- Needed: a support on a robot's moving slide that holds the end of a cable conduit and the standing end of a drag chain.
- Datum: the front edge of the slide's top face, midway between two upright M5 threads. These lie 8 mm behind the edge, 24 mm apart.
- Drag chain: 40 mm wide, stands upright. The back of its end link lies 66 mm behind the datum; its two M4 screws sit 55 and 71 mm up.
- Conduit: comes down from above, 109.5 mm behind the datum, into an M32 × 1.5 fitting with 38 mm flats. The fitting's seat is 130 mm up.
- Behind the slide, a beam and another chain pass below; nothing may hang under the slide's top face.
- Motion: 100 mm strokes at 0.4 m/s, with the tug of chain and conduit.
- Quantity: 300 a year.

Chain and conduit end at different heights behind the slide, so one strip can step up to both. I cut it from 4 mm S235 and bend it twice: a foot on the slide, an upright for the chain and a shelf for the conduit. It is then powder coated.

The foot runs back level with the slide's top, so nothing hangs into the space below. The upright's front face is the chain's seat. Its M4 threads are cut straight into the sheet, where 4 mm gives more than five turns, so no nuts are needed behind it.

A 32.5 mm hole in the shelf takes the M32 fitting. The strip is 44 mm wide, which holds the 38 mm nut and leaves almost 6 mm of steel on each side of the hole.

The model, in build123d:

```python
"""Conduit shelf."""

from build123d import *

X, Y, Z = Vector(1, 0, 0), Vector(0, 1, 0), Vector(0, 0, 1)
CLEAR = {3: 3.4, 4: 4.5, 5: 5.5, 6: 6.6, 8: 9, 10: 11, 16: 17.5}
BRACKET = 4
TOP_Z = 338
TOP_T = 12
BEAM_H = 100
BEAM_Z = TOP_Z + TOP_T
BEAM_TOP = BEAM_Z + BEAM_H
GUIDE = {20: dict(width=20, high=17.5, waist=14.6, hole=6, head=9.5, sink=8.5, top=30, gap=4.6, block=(77.5, 44), steel=50.5, holes=(36, 32), thread=5, deep=6),
         15: dict(width=15, high=15, waist=11, hole=4.5, head=7.5, sink=5.3, top=28, gap=4.3, block=(61.4, 34), steel=39.4, holes=(26, 26), thread=4, deep=5)}
SEAT = (25, 6)
RAIL_Z = BEAM_TOP + SEAT[1]
CHAIN = {"traverse": (70, 35, 36, 70), "kick": (50, 28, 28, 85), "arm": (40, 24, 24, 60)}
CHAIN_SCREWS = (10, 26)
KICK_CHAIN_X = -200
ARM_CHAIN_Z = (735, 1424, 1390)  # fixed end, centre of the loop, moving end
CARRIAGE_T = 20
CARRIAGE_Z = RAIL_Z + GUIDE[20]["top"]
DECK_Z = CARRIAGE_Z + CARRIAGE_T
BULKHEAD_X = -135
CONDUIT_HOLE = 32.5
KICK_H = 140
KICK_SEAT = (21, 1.5)  # milled; each rail lies on its seat's lower edge
KICK_RAIL_X = BULKHEAD_X - KICK_SEAT[1]
SLIDE_T = 16
SLIDE_Z = (456, 690)
ARM = (56, 30)
SLIDE_U = -ARM[0] / 2 - GUIDE[15]["top"]  # the slide plate's front face
ARM_X = KICK_RAIL_X + GUIDE[20]["top"] + SLIDE_T - SLIDE_U
SHELF_W, SHELF_BOLTS, SHELF_U = 44, 24, -194  # behind the arm chains
HEAD_U = 22


def span(size, middle=0):
    return middle - size / 2, middle + size / 2


def at(point, way=Z, x=None):
    """A place at point whose z axis is way."""
    return Location(Plane(origin=Vector(point), z_dir=way, x_dir=x or (Y if abs(way.X) > 0.5 else X)))


def boss(points, way, d, length, mode=Mode.ADD):
    with Locations(*[at(p, way) for p in points]):
        Cylinder(d / 2, length, align=(Align.CENTER, Align.CENTER, Align.MIN), mode=mode)


def drill(points, way, d, depth):
    boss(points, way, d, depth, Mode.SUBTRACT)


def outline(*corners):
    """A polygon; a third number rounds that corner."""
    points = [c[:2] for c in corners]
    clockwise = sum(a[0] * b[1] - a[1] * b[0] for a, b in zip(points, points[1:] + points[:1])) < 0
    with BuildSketch() as shape:
        Polygon(*(points[::-1] if clockwise else points), align=None)
        for x, y, radius in [c for c in corners if len(c) > 2]:
            fillet(shape.vertices().sort_by_distance((x, y, 0))[0], radius)
    return shape.sketch


def folded(t, *points, radius=None):
    """The section of a bent sheet: points trace one face, and the metal lies to the left of them."""
    r = radius or t
    face = [Vector(p) for p in points]
    lefts = [Z.cross(b - a).normalized() for a, b in zip(face, face[1:])]
    near, far = [points[0]], [tuple(face[0] + lefts[0] * t)[:2]]
    for corner, before, after in zip(face[1:], lefts, lefts[1:]):
        across, turns_left = corner + (before + after) * (t / (1 + before.dot(after))), before.cross(after).Z > 0
        near.append((corner.X, corner.Y, r + t if turns_left else r))
        far.append((across.X, across.Y, r if turns_left else r + t))
    return outline(*near, points[-1], tuple(face[-1] + lefts[-1] * t)[:2], *far[::-1])


def prism(sketch, axis, between, mode=Mode.ADD):
    """Extrudes a sketch of (y, z) along X, of (x, z) along Y, or of (x, y) along Z."""
    low, high = sorted(between)
    plane = Plane.YZ.offset(low) if axis is X else Plane.XZ.offset(-low) if axis is Y else Plane.XY.offset(low)
    extrude(plane * sketch, amount=high - low, dir=axis, mode=mode)


ARM_CHAIN_U = (HEAD_U - CHAIN["arm"][1] / 2 - 2 * CHAIN["arm"][3], HEAD_U - CHAIN["arm"][1] / 2)  # standing run, moving end
SHELF_POST_U = ARM_CHAIN_U[0] - CHAIN["arm"][1] / 2
KICK_TRAY_Z = DECK_Z + KICK_H + BRACKET
KICK_CHAIN_Z = KICK_TRAY_Z + CHAIN["kick"][1] / 2
SHELF_Z = KICK_CHAIN_Z + 2 * CHAIN["kick"][3] - CHAIN["kick"][1] / 2


def slide_shelf():
    """Reaches back over the beam; the drag chain stands against its upright.
    Origin 56 mm in front of the brief's datum, level with the slide's top face; +X points forward, +Z up."""
    post, top = SHELF_POST_U - BRACKET, SHELF_Z - SLIDE_Z[1] - BRACKET
    with BuildPart() as shelf:
        prism(folded(BRACKET, (SHELF_U, top), (post, top), (post, 0), (SLIDE_U, 0)), Y, span(SHELF_W))
        drill([(SLIDE_U - SLIDE_T / 2, v) for v in span(SHELF_BOLTS)], Z, CLEAR[5], BRACKET)
        drill([(post, 0, ARM_CHAIN_Z[0] + s - SLIDE_Z[1]) for s in CHAIN_SCREWS], X, 4, BRACKET)
    return shelf.part


with BuildPart() as shelf:
    add(slide_shelf())
    drill([(KICK_CHAIN_X - ARM_X, 0, SHELF_Z - SLIDE_Z[1])], -Z, CONDUIT_HOLE, BRACKET)

result = shelf.part
```
